The base for a three-pole 240 V, 30 A switch must insulate the poles and shut in contacts that stay live at off; 2,000 are needed a year. The blades' hinge axis, 55.5 mm in front of an earthed wall, is the datum: at 38 mm pole pitch, M4 terminal seats lie 24 mm behind it, 50 and 64.5 mm to the line side and 11.5 and 26.5 mm to the fuse side, and M5 wall screws sit 67.5 and 30.5 mm to those sides, 65.5 mm off the middle pole. The 2 mm blades swing 44 degrees on a 10 x 18 mm crossbar, centred 16 mm out, to be caught 2 degrees past each end; an arc-chamber lid lies 47 mm above the seats on two M4 screws, 53.5 mm to the line side and 19 mm either side of the middle pole, 8 AWG leads enter from the line end, and four plug jaws at 28 mm pitch, 18.5 mm to the line side and 4.2 mm off the wall, need backing against plug-in thrust.

One moulding does all these jobs, because barriers, cells and stops then keep their places relative to the hinge. PBT-GF30 V0 is stiff, insulates and resists flame. Walls are 3 mm at the root with 0.7 degrees of draft.

The deck stands 31.5 mm off the wall on two skirts, open at the ends for leads. Barriers separate the phases. At the line end they rise 47 mm to the lid, and cross walls close three cells, leaving 8 mm slots for leads and 4 mm slots for blades.

Between cells and fuses the barriers drop to about 14 mm. The crossbar lands on these low walls past on, and against the ends of the 42 mm fuse barriers past off.

Bosses take flanged brass inserts, so terminal pressure does not pass through plastic. Kerbs 6 mm high keep the fuse-side terminals from turning. Under the deck, props reach back to the jaws and take the plug-in thrust.

The part in CadQuery (millimetres):

```python
"""Line base. The crossbar, flying on past the blades' stroke, stops on the low walls at ON and against the fuse barriers at OFF.

z = 0 is the face of the terminal seats, with +z away from the wall, and y = 0 is the middle pole.
The blades' hinge axis lies at x = 114.5, z = 24; the line side is toward lower x.
"""

import cadquery as cq
from math import cos, radians, sin, tan

T = 1.5
BACK = 156
REAR = BACK - T
AXIS = (114.5, 99)  # blades' hinge axis: its x, and its depth in the enclosure, counted like BACK and REAR
PITCH, HINGE_H, ROTOR_SWING, OVERRUN, DRAFT, WALL = 38, 24, 44, 2, 0.7, 3
POLES = (-PITCH, 0, PITCH)
DECK_H = REAR - AXIS[1] - HINGE_H
BARRIER_H = 42
ROOF_H = 47
FOOT_PAD = 3
COPPER = 1.2
BAR_R = 16
BAR_T = 10
BAR_W = 18
FUSE_L = 50.8
FERRULE = 12.7
FUSE_X = 160
CLIP_X = (FUSE_X - (FUSE_L - FERRULE) / 2, FUSE_X + (FUSE_L - FERRULE) / 2)
TERMINAL_X = 50
CONTACT_SCREW_X = 64.5
HINGE_SCREW_X = 126
CHUTE_X = 62
CHUTE_END = 87
HOUSING_SCREWS = [(CHUTE_X - 1, y) for y in (-PITCH / 2, PITCH / 2)]
INSERT_HOLE = (5.6, -11)
INSERT_FLANGE = (8, 0.8)
BOSS = 12
LEAD_SLOT = 8
BLADE_SLOT = 4
LINE_INSERTS = [(x, y) for x in (TERMINAL_X, CONTACT_SCREW_X, HINGE_SCREW_X, CLIP_X[0]) for y in POLES]
LINE_DECK = (30, 152)
LINE_FEET = [(x, y) for x in (47, 145) for y in (-65.5, 65.5)]
JAW_X = 96
JAW_PITCH = 28
JAWS = [(k - 1.5) * JAW_PITCH for k in range(4)]  # neutral first


def drafted(section, height):
    """A section drawn up or down from the mould's parting."""
    solid = section.extrude(abs(height), taper=DRAFT)
    return solid.mirror("XY") if height < 0 else solid


def ribs(x0, x1, ys, height):
    places = [((x0 + x1) / 2, y) for y in ys]
    return drafted(cq.Workplane("XY").pushPoints(places).rect(x1 - x0, WALL), height)


def cross_ribs(y0, y1, xs, height):
    """Ribs that run along y."""
    return ribs(y0, y1, [-x for x in xs], height).rotate((0, 0, 0), (0, 0, 1), 90)


def bosses(places, d, height):
    return drafted(cq.Workplane("XY").pushPoints(places).circle(d / 2), height)


def insert_holes(places):
    return bosses(places, *INSERT_HOLE).union(bosses(places, INSERT_FLANGE[0] + 0.1, -INSERT_FLANGE[1]))


def barriers(poles):
    return [(k - poles / 2) * PITCH for k in range(poles + 1)]


def kerbs(x0, x1, poles=POLES):
    """Low ribs that keep a terminal from turning on its screw, and lengthen the leakage path round the barriers' ends."""
    return ribs(x0, x1, [y + side * 8.8 for y in poles for side in (-1, 1)], 6)


def deck(x0, x1, height, feet, inserts):
    """A deck on two skirts, open at both ends for the leads."""
    side = feet[-1][1]
    plate = cq.Sketch().rect(x1 - x0, 2 * (side + 7)).vertices().fillet(3)
    p = drafted(cq.Workplane("XY", origin=((x0 + x1) / 2, 0, 0)).placeSketch(plate), -WALL)
    p = p.union(ribs(x0 + 1, x1 - 1, (-side, side), -height))
    p = p.union(cross_ribs(-side, side, sorted({x for x, y in feet}), -11))
    for rise in (-height, FOOT_PAD):
        p = p.union(bosses(feet, BOSS, rise))
    p = p.union(bosses(inserts, BOSS, -13))
    p = p.cut(insert_holes(inserts))
    return p.cut(bosses(feet, 6.4, height + FOOT_PAD).translate((0, 0, -height)))


def turned(x, y, angle):
    """A point turned about the hinge axis and measured from it; here y points to the wall."""
    a = radians(angle)
    return x * cos(a) - y * sin(a), x * sin(a) + y * cos(a)


landing = turned(BAR_R + BAR_T / 2, -BAR_W / 2, 180 - OVERRUN)
corner = turned(BAR_R - BAR_T / 2, BAR_W / 2, 180 + ROTOR_SWING + OVERRUN)
stop = AXIS[0] + corner[0] - (HINGE_H - corner[1]) * tan(radians(DRAFT))

p = deck(*LINE_DECK, DECK_H, LINE_FEET, LINE_INSERTS)
for x0, x1, height in ((LINE_DECK[0] + 0.5, CHUTE_END, ROOF_H), (CHUTE_END - 5, stop + 5, HINGE_H - landing[1]),
                       (stop, LINE_DECK[1] - 1, BARRIER_H)):
    p = p.union(ribs(x0, x1, barriers(3), height))
for x, slot in ((LINE_DECK[0] + 0.5 + WALL / 2, LEAD_SLOT), (CHUTE_END - WALL / 2, BLADE_SLOT)):  # these shut the live side in
    ends = [-1.5 * PITCH, *[y + side * slot / 2 for y in POLES for side in (-1, 1)], 1.5 * PITCH]
    for y0, y1 in zip(ends[::2], ends[1::2]):
        p = p.union(cross_ribs(y0, y1, [x], ROOF_H))
p = p.cut(
    cq.Workplane("XY")
    .pushPoints([(LINE_DECK[0], y) for y in POLES])
    .slot2D(20, LEAD_SLOT - 0.5)
    .extrude(-WALL)
)
p = p.union(ribs(JAW_X - 7.5, JAW_X + 7.5, JAWS, WALL + COPPER - DECK_H))  # props on the jaws' backs take the plug-in thrust
p = p.union(cross_ribs(LINE_FEET[0][1], LINE_FEET[1][1], [JAW_X + 5, JAW_X - 5], -18))
p = p.union(kerbs(CLIP_X[0] - 7, LINE_DECK[1] - 1))
p = p.union(bosses(HOUSING_SCREWS, 11, ROOF_H))
p = p.cut(bosses(HOUSING_SCREWS, 6, ROOF_H - 10.5).translate((0, 0, -WALL)))
p = p.cut(insert_holes(HOUSING_SCREWS).translate((0, 0, ROOF_H)))

result = p
```
